Against this piece a steel poppet closes and shuts off gas at up to 100 bar (150 in proof), oxygen included, helped by a 22 N spring. It lies on a ledge around an 8 mm well, the datum, held down by a screwed steel retainer with a pocket 11 mm wide and 3 mm deep and a 5 mm hole above it; the poppet comes from below with a cone at 45 degrees to the axis and a 2.2 mm nose that passes through, and its 0.4 mm lift must open at least 3 mm². It has to seal on the ledge as well, works from -30 to +74 °C, and is needed 1,500 times a year.

The opening sets the bore. With 4 mm, a 0.4 mm lift at 45 degrees leaves a gap of 0.28 mm all round, about 3.4 mm². A larger bore would open more than is needed and add gas force on the poppet.

A 0.5 mm chamfer at the lower edge gives the cone a matching face between 4 and 5 mm, 7 mm² in plan. If the face seals at its outer edge, gas at 100 bar pushes on 5 mm with 196 N, and with the spring that makes 218 N, or 31 MPa; in proof it is 45 MPa. PTFE would flow at that, so I use PCTFE, which is harder and also suits oxygen. It is turned from rod, since a fine-turned face seals without further work.

The ring is 11 mm across and 3 mm thick, filling the retainer's pocket so that it cannot creep away. It is turned with a small bead that the retainer presses flat on the ledge; the shape here is the pressed one.

CAD program (CadQuery, mm):

```python
"""Regulator seat. As it lies under the tightened retainer, its bead pressed flat on the body's ledge."""

import cadquery as cq

SEAT_D = 11
SEAT_T = 3
ORIFICE_D = 4
SEAT_CONE = 0.5

seat = (
    cq.Workplane("XY")
    .circle(SEAT_D / 2)
    .circle(ORIFICE_D / 2)
    .extrude(SEAT_T)
    .faces("<Z")
    .edges(cq.selectors.RadiusNthSelector(0))
    .chamfer(SEAT_CONE)
)

result = seat
```
